A mobile robot's chassis has two upright side walls. This piece ties them together at one end, near the top, and carries a Wi-Fi antenna.

Heights are from the floor; y is from the robot's middle.
- Walls: 5 mm steel, inner faces at y = ±188.5, top edges at 280.
- On each wall lies a steel bar, 12 mm thick, its inner edge at y = ±179.5. It ends 20 mm short of this piece.
- A cover plate lies on the bars, its underside at 292.
- A battery, 280 wide and with its top at 225, must slide out underneath.
- Antenna: 28 mm dome on the outside, centred at y = -90, height 254. Its M10 x 1 stud is 14 long and takes a 5 mm nut. The lead's plug, under 11 mm across, must pass the same hole.
- Load: keeps the walls apart and upright; no lifting force.
- Indoors. 100 a year.

The beam has to fill the space between two walls and still let a battery out below. A flat piece of 5 mm S235, the same steel and thickness as the walls, is laser-cut and welded in.

Its lower part is 377 mm wide, exactly the distance between the walls, and runs from 240 to 280. That leaves 15 mm above the battery. Above 280 the outline steps in to 357 mm, 1 mm inside the line of each bar, and rises to 292 under the cover plate. These upper 12 mm add depth without another piece. The bars end 20 mm short of the beam, so the step isn't needed to clear them: a plain strip, 377 by 52 mm, would fit as well.

One 11 mm hole takes the antenna's stud and lets the plug through. With 5 mm of plate, 9 mm of stud remains for the 5 mm nut. The dome's lower edge comes level with the beam's at 240, so it is backed over its whole face. There are no bends and no threads.

The model, in build123d:

```python
"""End beam."""

from build123d import *

CLEARANCE = {3: 3.4, 4: 4.5, 5: 5.5, 6: 6.6, 8: 9, 10: 11}  # ISO 273 medium
TOP_T = 8
TOP_Z = 300
PLATE = 5
WALL_Y = 191
END_BEAM_Z = 240  # the lower edge, 15 above the battery that slides out underneath
BAR_W = 50
BAR_T = 12
BAR_Z = TOP_Z - TOP_T - BAR_T
ANTENNA_STUD = (10, 14)
ANTENNA_Y = 90
ANTENNA_Z = 254
OUTER_Y = 204.5
X, Y, Z = Vector(1, 0, 0), Vector(0, 1, 0), Vector(0, 0, 1)
DOWN = (Align.CENTER, Align.CENTER, Align.MAX)


def at(x=0, y=0, z=0, up=Z, along=None):
    """A place whose own z points along up."""
    return Location(Plane((x, y, z), x_dir=along or (Y if abs(up.X) > 0.9 else X), z_dir=up))


def hole(places, d, deep, lead=0):
    """Holes that run down from each place, with a chamfer at the mouth."""
    with Locations(*places):
        Cylinder(d / 2, deep, align=DOWN, mode=Mode.SUBTRACT)
        if lead:
            Cone(d / 2, d / 2 + lead, lead, align=DOWN, mode=Mode.SUBTRACT)


def outline(points, plane=Plane.XY):
    """A polygon whose corners are (u, v) or (u, v, radius)."""
    with BuildSketch(plane) as shape:
        with BuildLine():
            Polyline([p[:2] for p in points], close=True)
        make_face()
        for u, v, *radius in points:
            if radius:
                fillet(shape.vertices().sort_by_distance((u, v, 0))[0], radius[0])
    return shape.sketch


def both_sides(half):
    """The corners of one half, followed by their mirror images."""
    return [*half, *((-u, *rest) for u, *rest in reversed(half))]


WALL_IN = WALL_Y - PLATE / 2

neck = OUTER_Y - BAR_W / 2 - 1
with BuildPart() as beam:
    extrude(outline(both_sides([(WALL_IN, END_BEAM_Z), (WALL_IN, BAR_Z), (neck, BAR_Z), (neck, BAR_Z + BAR_T, 3)]), Plane.YZ), PLATE / 2, both=True)
    hole([at(PLATE / 2, -ANTENNA_Y, ANTENNA_Z, X)], CLEARANCE[ANTENNA_STUD[0]], PLATE)  # the lead's plug passes too

result = beam.part
```
